At the outer end of a drone's rear boom, a satellite aerial has to stand upright, and the boom has to be closed against spray. The boom is a level tube, 35 mm outside with a 1 mm wall. The aerial weighs 18 g. Its stud is 8 mm in diameter and 8 mm long, on an axis 23 mm beyond the tube's end, and its base seats 21.5 mm above the tube's axis. A 2 mm lead comes along the tube and up into the stud. Both joints are bonded. Make 120 a year, with nothing more than 60 mm past the tube's end.

Plug, elbow for the lead and aerial seat can be one hollow piece, which suits printing from PA12 powder. The aerial weighs only 18 g, so strength hardly matters and thin walls will do.

The plug is 32.6 mm across and goes 12 mm into the tube's 33 mm bore, leaving 0.2 mm a side for adhesive. Outside, the body carries on at the tube's 35 mm for 50 mm, with a 2.5 mm wall and a closed end rounded to 6 mm. The inside is open toward the tube, so loose powder falls out and the lead can be threaded.

A boss 22 mm across rises through the top to 21.5 mm above the axis. Its 8.4 mm hole gives the stud 0.2 mm a side and breaks through into the hollow, so the lead stays under cover all the way.

CAD program (CadQuery, mm):

```python
"""Boom tip. Closes a boom and carries a satellite aerial."""

import cadquery as cq

play = 0.2  # a side, where sintered nylon or raw tube makes a fit
boom_d, boom_wall, boom_end, boom_tip, helix_r = 35, 1, 715, 765, 738
aerial_stud = 8

r, plug, length, aerial = boom_d / 2, boom_d / 2 - boom_wall - play, boom_tip - boom_end, helix_r - boom_end
tip = (
    cq.Workplane("XZ")
    .polyline([(-12, plug - 1), (-11, plug), (0, plug), (0, r), (length, r), (length, 0), (length - 2, 0),
               (length - 2, r - 6), (length - 7, r - 2.5), (-12, r - 2.5)])
    .close()
    .revolve(360, (0, 0), (1, 0))
    .faces(">X").edges("%CIRCLE").fillet(6)
)
seat = cq.Workplane("XY", origin=(aerial, 0, r + 4))
tip = tip.union(seat.circle(11).extrude(-10))
tip = tip.cut(seat.circle(aerial_stud / 2 + play).extrude(-12))

result = tip
```
